The head joins a gripper's jaw guides to its turning spindle and must let them be centred by 0.2 mm either way along x. Datum: turning axis and the spindle neck's top face.

- Neck: 38 x 31 mm, bore 26. Two keys along x, 6.16 wide and 2 high, lie between 14.5 and 19 mm from the axis, their outer corners rounded by 1.8. M4 threads at (±13.3, ±11.4).
- Two levers, 6 mm thick, swing on 4 mm pins along y at x ±8, z -4. The pins must move with the head. A rod tongue 3 mm thick rises between them.
- Two hardened rails, 53 long and 12 high, with backs 16.5 from the axis. Each is held by an M4 screw into the head at (0, ±11.4) and by two that pass through the head into the neck's threads. One must be pushed inwards to preload rollers.
- Jaw lugs 8.6 wide and roller-cage tabs hang below the rails, down to z 2.6; the tabs stop at x ±19.2.
- Pin load 243 N. Turning circle under 60 mm.
- 300 a year.

Rails and lever pins must shift together, so one piece carries both. I mill it from 7075-T6 bar, with rail seats, walls and keyway in one set-up, and hard anodise it.

The keyway is 6.2 wide, which leaves 0.04 mm of play across the keys. An M3 screw in each end wall pushes on a key's end, and 4.5 mm holes let the M4 screws follow the 0.2 mm shift.

Four cheeks hang 8 mm into the neck's bore. The 6.2 mm slot between them takes the levers, and 3.4 mm of metal on each side carries the pins: 243 N / (2 x 3.4 x 4) = 9 MPa. A 3.6 mm cross slot clears the rod's tongue.

The rail bed is 33.2 wide. Its spare 0.2 mm lies behind the rear rail, where two M3 set screws push. A window 38.4 x 12.8 mm clears lugs and tabs. Corners cut by 12 mm keep the 53 x 41 mm body within a 56 mm circle.

The part in FreeCAD (millimetres):

```python
"""Head."""

import FreeCAD as App
import Part
from FreeCAD import Vector
from math import radians, tan

POINT = tan(radians(31))  # height of a 118 degree drill point over its radius
M4_CLEAR = 4.5
NECK_L = 38
NECK_H = 14
PIVOT_X = 8
PIVOT_Z = 10
PIVOT_HOLE = 4.02
HEAD_L, HEAD_W, HEAD_CORNER, HEAD_SKIRT, HEAD_FLOOR = 53, 41, 12, 4, 5.5
FLOAT = 0.2  # head, levers and jaws are centred together along the keys within this
CHEEK_D, CHEEK_W, CHEEK_H = 25.4, 13, 8  # four cheeks hang into the neck and carry the pivot pins
KEYWAY_W, KEYWAY_H, CROSS_SLOT, SLOT_CORNER = 6.2, 2.2, (3.6, 15), 1.6  # for keys and levers, and for the rod's tongue
WINDOW_W = 12.8  # for the jaws' lugs and the cages' tabs, which its ends stop
PIVOT_MOUTH = 4.7  # a drill's point leads the pivot pins in
CENTRING_Z = 0.7
CENTRING_POCKET = (6.5, 2)
RAIL_OUT = 16.5
RAIL_H = 12
RAIL_ROOM = 0.2
PRELOAD_X = 10
RAIL_SCREW_X = 13.3
RAIL_SCREW_Y = 11.4
RACE_Z = 5
NECK_SCREWS = [(x * RAIL_SCREW_X, y * RAIL_SCREW_Y) for x in (-1, 1) for y in (-1, 1)]
MIDDLE_SCREWS = [(0, y * RAIL_SCREW_Y) for y in (-1, 1)]
PRELOAD_SCREWS = [(s * PRELOAD_X, HEAD_W / 2, HEAD_FLOOR + RACE_Z) for s in (-1, 1)]
RIGHT = Vector(1, 0, 0)
LEFT = Vector(-1, 0, 0)
FRONT = Vector(0, -1, 0)
BACK = Vector(0, 1, 0)
TOP = Vector(0, 0, 1)


def flat_hole(d, depth, point, normal):
    return Part.makeCylinder(d / 2, depth, Vector(*point), normal * -1)


def head_outline(z):
    x, y, c = HEAD_L / 2, HEAD_W / 2, HEAD_CORNER
    corners = [(x, y - c), (x - c, y), (c - x, y), (-x, y - c),
               (-x, c - y), (c - x, -y), (x - c, -y), (x, c - y)]
    points = [Vector(px, py, z) for px, py in corners]
    return Part.Face(Part.makePolygon(points + points[:1]))


def cheeks():
    disc = Part.makeCylinder(CHEEK_D / 2, CHEEK_H, Vector(0, 0, -CHEEK_H))
    return disc.common(Part.makeBox(HEAD_L, CHEEK_W, CHEEK_H, Vector(-HEAD_L / 2, -CHEEK_W / 2, -CHEEK_H)))


def head_slot(length, width, z, height):
    box = Part.makeBox(length, width, height, Vector(-length / 2, -width / 2, z))
    upright = [e for e in box.Edges if e.BoundBox.XLength < 0.01 and e.BoundBox.YLength < 0.01]
    return box.makeFillet(SLOT_CORNER, upright)


neck_room = NECK_L + 2 * FLOAT
head = head_outline(-HEAD_SKIRT).extrude(Vector(0, 0, HEAD_SKIRT + HEAD_FLOOR + RAIL_H))
head = head.cut(Part.makeBox(neck_room, HEAD_W, HEAD_SKIRT, Vector(-neck_room / 2, -HEAD_W / 2, -HEAD_SKIRT)))
head = head.fuse(cheeks()).removeSplitter()

cuts = [Part.makeBox(HEAD_L, 2 * RAIL_OUT + RAIL_ROOM, RAIL_H, Vector(-HEAD_L / 2, -RAIL_OUT, HEAD_FLOOR))]
for slot in ((neck_room, KEYWAY_W), CROSS_SLOT):
    cuts.append(head_slot(*slot, -CHEEK_H, 2 * CHEEK_H))
cuts.append(head_slot(neck_room, WINDOW_W, KEYWAY_H, HEAD_FLOOR))
for s in (-1, 1):
    point = (s * PIVOT_X, -CHEEK_W / 2, PIVOT_Z - NECK_H)
    cuts.append(flat_hole(PIVOT_HOLE, CHEEK_W, point, FRONT))
    cuts.append(Part.makeCone(PIVOT_MOUTH / 2, 0, PIVOT_MOUTH / 2 * POINT, Vector(*point), BACK))
for point in PRELOAD_SCREWS:
    cuts.append(flat_hole(3, HEAD_W / 2 - RAIL_OUT, point, BACK))
for places, d in ((NECK_SCREWS, M4_CLEAR), (MIDDLE_SCREWS, 4)):
    for x, y in places:
        cuts.append(flat_hole(d, HEAD_FLOOR, (x, y, HEAD_FLOOR), TOP))
for normal in (RIGHT, LEFT):  # centring screws
    point = (normal.x * HEAD_L / 2, 0, CENTRING_Z)
    cuts.append(flat_hole(3, HEAD_L / 2, point, normal))
    cuts.append(flat_hole(*CENTRING_POCKET, point, normal))

for tool in cuts:
    head = head.cut(tool)

result = head.removeSplitter()
Part.show(result)
```
